We need the end wall of a welded battery case that sits in the chassis of a delivery vehicle. The case's body is a U of 1.5 mm steel sheet, 560 mm wide and 287 mm high outside, and this wall closes one of its open ends. The wall also has to fix the case to a level frame rail, 40 mm wide, whose top is flush with the case's underside and whose centre line runs 15 mm outside the wall's outer face. There, M8 bolts come up from below at 75 and 230 mm to either side of the middle, into M8 weld nuts (DIN 929) on top of the case's fixing. The full battery weighs about 100 kg and is shaken at 3 g; the eight bolts at both ends share the load. It is wet and salty down there. Yearly need: 500.

Wall and fixing are one piece of 1.5 mm DC01, laser cut and bent once into an L. The wall is 560 × 287 mm and matches the U, so a plain weld round three edges closes the case. The same thickness on both sides of the seam makes it easy to weld without burning through.

The foot turns outward by 30 mm and rests on the rail. It has four 10.5 mm holes, 15 mm from the wall, over the rail's centre line. They take the centring collars of the weld nuts, which are 10.5 mm across; the usual 9 mm clearance holes for M8 would be 1.5 mm too small. If the battery is thrown upward at 3 g, each bolt holds 100 × 9.81 × 3 / 8 = 370 N. At 15 mm this is 5.5 Nm. It spreads at about 45 degrees from the 14 mm nut, so only some 44 mm of foot carry it, with roughly 335 MPa in the sheet. DC01 yields at 280 MPa or less, so the foot alone is too weak. Gussets of 2 mm sheet, 28 mm long and 45 mm high, must be welded into the corner 15 mm to either side of each bolt, after the nuts. The foot then spans 30 mm between them: 370 × 30 / 8 = 1.4 Nm on 28 mm of width, or roughly 130 MPa, which soft steel bears. The model still lacks the gussets and the weld nuts.

The case is powder coated after welding.

CAD program (CadQuery, mm):

```python
"""Pack side."""

import cadquery as cq

WELD_NUT_HOLE = 10.5  # for the centring collar of an M8 weld nut, DIN 929
LOWER_X = 305
PACK, PACK_T, PACK_FOOT, PACK_BOLTS = (580, 560, 287), 1.5, 30, (-230, -75, 75, 230)


def make_pack_side():
    return (
        cq.Workplane("XZ")
        .moveTo(-PACK_T, PACK[2])
        .lineTo(-PACK_T, 2 * PACK_T)
        .tangentArcPoint((PACK_T, 0), relative=False)
        .lineTo(PACK_FOOT, 0)
        .lineTo(PACK_FOOT, PACK_T)
        .lineTo(PACK_T, PACK_T)
        .tangentArcPoint((0, 2 * PACK_T), relative=False)
        .lineTo(0, PACK[2])
        .close()
        .extrude(PACK[1] / 2, both=True)
        .copyWorkplane(cq.Workplane("XY", origin=(0, 0, PACK_T)))
        .pushPoints([(LOWER_X - PACK[0] / 2, y) for y in PACK_BOLTS])
        .hole(WELD_NUT_HOLE)
    )


result = make_pack_side()
```
